A boxing toy's chest frame is a flat plate with raised bars. Its right breast needs a cover that looks muscular and takes a rival's glove: about 2 N steady, more at impact.

Positions are (x, z) on the frame's front face, x outward from the breast line and z up from the lower hole's level.

- Straight 2 mm holes pass through the 3.2 mm frame at (8, 0) and (15, 5.5).
- The breast bone is 1.5 mm wide in all and 8.8 proud, up to z 15, where it widens.
- A collar bar 4.8 proud crosses from x 3 to 16.5. Its lower edge is lowest, at z 12.6, near its outer end. Above it a second bar, 3.2 mm wide and 6.8 proud, starts at (4, 16) and rises outward.
- A round shoulder boss, 7.6 mm across and 4.3 proud, stands at (20.5, 16.5).
- The plate ends at z -8 below, and from x 9 its edge slants up through (19, -2) to (24.8, 10). A window through it starts at x 1.9 and runs from z -4 to 11.4; its outer side steps from x 5.2 to 11.8 at z 2.8, and to 16 at z 8.4.

The cover is pressed on by hand without glue. One per toy, 60,000 a year.

A glove lands on the crown, so I make the cover a domed shell rather than a flat badge. It stands up to about 11 mm off the frame, with walls of about 1.3 mm in ABS. Its inner edge and two posts inside rest on the frame and pass the blow on.

Two 2 mm pegs, 3 mm long, stand on these posts, which are 3.2 mm across. They locate it and stop it turning.

The inner edge starts at x 0.9, which leaves 0.15 mm beside the breast bone. Near the top, the rear 5 mm of the shell is cut away from z 11.9 upward. This trims only the inner edge, as the shell has no top wall, and the collar bar doesn't call for it: the bar starts at x 3, outside that edge. The cover's inner top corner rises to z 14.4 and laps the bar's inner end by only 0.1 mm, clear above its 4.8 mm. From x 6 outward the cover stops 1 to 2 mm below the bar. The outer top corner stays under the shoulder boss.

The shell is open at the back and its pegs point that way, so one straight pull frees it from an injection mould. A shallow crease marks the muscle.

CAD program (build123d, mm):

```python
"""Right chest plate. z = 0 is the frame's front face, and +z points away from the frame. y is the brief's z plus 114.
The left plate is built first, with x outward as in the brief; the right one is its mirror image, and lies toward -x."""

import functools
import math
from build123d import *

DRAFT = 0.8
EASE, CRUSH = 0.05, 0.2  # a peg's shank is under its hole, and its four crush ribs are over it
LAND, TIGHT_SMALL, TIGHT_LARGE = 1, 0.04, 0.05  # only a short land at its root is over the hole all round; a thumb presses a peg home with about 45 N
RIB_PITCH = 0.5
LEAD_IN = 0.35
SEAM = 0.3  # the depth of a moulded seam or sunk panel
PEG, SMALL_PEG, PEG_LENGTH = 3, 2, 3.3  # pegs and their holes
CHEST_PEGS = [(8, 114), (15, 119.5)]
CHEST_ROWS = [(0, 128, 10.6), (1.8, 128.4, 11.4), (4, 128, 11.4), (6, 125.6, 10.6), (16, 125.4, 9.6), (19.5, 125.2, 8.6), (22, 124.6, 5.5)]  # x, top, depth


def shank(size, root, mouth, end):
    """The profile of a peg in a hole of this size: tight as far as a land past the hole's mouth, and eased from there on."""
    tight = size + (TIGHT_SMALL if size <= PEG else TIGHT_LARGE)
    return [(root, tight), (mouth + LAND, tight), (mouth + LAND + 0.1, size - EASE), (end, size - EASE)]


def polar(radius, angle, centre=(0, 0)):
    return (centre[0] + radius * math.cos(math.radians(angle)), centre[1] + radius * math.sin(math.radians(angle)))


def heading(a, b):
    return math.degrees(math.atan2(b[1] - a[1], b[0] - a[0]))


SLOPE = math.tan(math.radians(DRAFT))
ADD, CUT, KEEP = Mode.ADD, Mode.SUBTRACT, Mode.INTERSECT
HERE = Location()
SIDE = Plane.YZ.location


def closed(arcs):
    edges = []
    for arc, after in zip(arcs, arcs[1:] + arcs[:1]):
        if len(arc) == 3:
            edges.append(Edge.make_three_point_arc(*arc))
        edges.append(Edge.make_line(arc[-1], after[0]))
    return Wire(edges)


def anticlockwise(points):
    area = sum(a[0] * b[1] - a[1] * b[0] for a, b in zip(points, points[1:] + points[:1]))
    return points if area >= 0 else points[::-1]


def poly(corners):
    """A polygon through corners (x, y) or (x, y, radius)."""
    corners = anticlockwise(list(corners))
    points = [Vector(c[0], c[1]) for c in corners]
    ways = [(b - a).normalized() for a, b in zip(points, points[1:] + points[:1])]

    def wire(inset):
        moved = []
        for k, point in enumerate(points):
            a, b = (Vector(-way.Y, way.X) for way in (ways[k - 1], ways[k]))
            moved.append(point + (a + b) * (inset / (1 + a.dot(b))))
        arcs = []
        for k, (corner, point) in enumerate(zip(corners, moved)):
            if len(corner) < 3 or not corner[2]:
                arcs.append([point])
                continue
            a, b = ways[k - 1], ways[k]
            turn = math.atan2(a.cross(b).Z, a.dot(b))
            radius = max(corner[2] - inset * math.copysign(1, turn), 0.15)
            room = 0.49 * min((point - moved[k - 1]).length, (moved[(k + 1) % len(moved)] - point).length)
            run = min(radius * math.tan(abs(turn) / 2), room)
            arcs.append([point - a * run, point + (b - a).normalized() * (run * math.tan(abs(turn) / 4)), point + b * run])
        return closed(arcs)
    return wire


def paired(half):
    """Corners of the +x half, and their mirror image."""
    return [*half, *((-c[0], *c[1:]) for c in reversed(half))]


def rect(x0, y0, x1, y1, radius=0.0):
    return poly([(x0, y0, radius), (x1, y0, radius), (x1, y1, radius), (x0, y1, radius)])


def disc(centre, diameter):
    return lambda inset: Wire([Edge.make_circle(diameter / 2 - inset, Plane(origin=(centre[0], centre[1], 0)))])


def belt(*circles):
    """The outline that a belt takes round circles (x, y, radius); it runs behind those of negative radius."""
    circles = anticlockwise(list(circles))
    normals = [heading(a, b) - math.degrees(math.acos((a[2] - b[2]) / math.dist(a[:2], b[:2]))) for a, b in zip(circles, circles[1:] + circles[:1])]

    def wire(inset):
        arcs = []
        for k, (x, y, radius) in enumerate(circles):
            sweep = (normals[k] - normals[k - 1]) % 360 - (360 if radius < 0 else 0)
            arcs.append([Vector(*polar(radius - inset, normals[k - 1] + sweep * part, (x, y))) for part in (0, 0.5, 1)])
        return closed(arcs)
    return wire


def lofted(levels, on=HERE, smooth=False):
    """A solid through levels (z, outline, inset)."""
    return Solid.make_loft([outline(inset).moved(on * Pos(0, 0, z)) for z, outline, inset in levels], ruled=not smooth)


def skin(levels, on=HERE, mode=ADD, smooth=False):
    add(lofted(levels, on, smooth), mode=mode)


def listed(things):
    return things if isinstance(things, list) else [things]


def pad(outlines, z0, z1, edge=0.0, on=HERE, mode=ADD, root=None):
    """A drafted extrusion, widest at the parting if it crosses it and else at z0; edge chamfers its free ends."""
    root = (0 if z0 * z1 < 0 else z0) if root is None else root
    steps = [(root, 0)]
    for z in {z0, z1} - {root}:
        run = abs(z - root)
        steps += [(z - math.copysign(edge, z - root), SLOPE * (run - edge)), (z, SLOPE * run + edge)] if 0 < edge < run else [(z, SLOPE * run)]
    add([lofted([(z, outline, inset) for z, inset in sorted(steps)], on) for outline in listed(outlines)], mode=mode)


def pocket(outlines, mouth, floor, on=HERE, edge=0.0):
    pad(outlines, mouth, floor, edge, on, CUT, root=mouth)


def window(outlines, z0, z1, waist=0.0, on=HERE):
    """A cut right through, narrowest at the waist, where the mould's halves meet."""
    add([lofted([(z, outline, -SLOPE * abs(z - waist)) for z in sorted({z0, waist, z1})], on) for outline in listed(outlines)], mode=CUT)


def engrave(body, outlines, mouth, floor):
    """Seams and sunk panels that follow the faces of a body, as far down as floor."""
    sunk = body.moved(Pos(0, 0, math.copysign(SEAM, floor - mouth)))
    for outline in listed(outlines):
        add(lofted([(mouth, outline, 0), (floor, outline, SLOPE * abs(floor - mouth))]) - sunk, mode=CUT)


def revolved(profile):
    """A solid about the x axis through (x, diameter)."""
    points = [(profile[0][0], 0), *((x, d / 2) for x, d in profile if d), (profile[-1][0], 0)]
    return Solid.revolve(Face(Wire.make_polygon([Vector(*p) for p in points])), 360, Axis.X)


def ribs(size, start, end, slot=False):
    """Four crush ribs along x for a hole of this size, ramped at the end that enters first. For a slot along z, two face each flank."""
    tip, half = (size + CRUSH) / 2, RIB_PITCH / 2
    flank = [(tip - 2 * CRUSH, -half - 2 * CRUSH), (tip, -half), (tip - half, 0), (tip, half), (tip - 2 * CRUSH, half + 2 * CRUSH)]
    section = poly(paired(flank) if slot else [polar(tip, 90 * k) for k in range(4)])
    return lofted([(start, section, 0), (end - math.copysign(0.6, end - start), section, 0), (end, section, CRUSH)], SIDE)


def peg(size, length, start=0.0, slot=False):
    return revolved([*shank(size, start, 0, length - LEAD_IN), (length, size - 2 * LEAD_IN)]) + ribs(size, start, length - LEAD_IN - 0.05, slot)


def pattern(places, datum):
    """Each place, and whether it has a slot. With no datum, as here, every hole is round. With one, only the datum's hole is round: the others are slots that point at it, so that the two mouldings may shrink unlike."""
    return [(Pos(*place), False) if datum in (None, place) else (Pos(*place) * Rot(0, 0, heading(datum, place)), True) for place in listed(places)]


def pegs(places, seat, way, size=PEG, length=PEG_LENGTH, on=HERE, datum=None):
    add([peg(size, length, slot=slot).moved(on * place * Pos(0, 0, seat) * Rot(0, -90 * way, 0)) for place, slot in pattern(places, datum)])


def chest_body(wall):
    def profile(top, depth):
        return poly([(104.4, -3), (104.6, 0.55 * depth, 4), (110.5, depth, 9), (120, depth, 16), (top, 0.8 * depth - 0.7 * wall, 0 if wall else 1), (top + 4 * wall + 0.3, -3)])
    skin([(x, profile(top + 2 * wall, depth), wall) for x, top, depth in CHEST_ROWS], SIDE)
    pad(poly([(0.9, 103), (14.5, 103, 2), (21.6, 111, 2), (21.6, 140), (0.9, 140)]) if not wall else poly([(2.2, 100), (11, 101), (20.2, 111.5, 1), (20.2, 140), (2.2, 140)]), 0, 13, mode=KEEP)


@functools.cache
def make_left_chest_plate():
    with BuildPart() as part:
        chest_body(0)
        engrave(part.part, belt((9, 124.4, 0.5), (7, 119, 0.35)), 12, 6)  # the crease below the collar
        with BuildPart(mode=CUT):
            chest_body(1.3)
            window([disc(place, 3.2) for place in CHEST_PEGS], 0, 13)
        pocket(rect(0, 125.9, 30, 135), 0, 5)
        pegs(CHEST_PEGS, 0, -1, SMALL_PEG, 3)
    return part.part


result = mirror(make_left_chest_plate(), Plane.YZ)
```
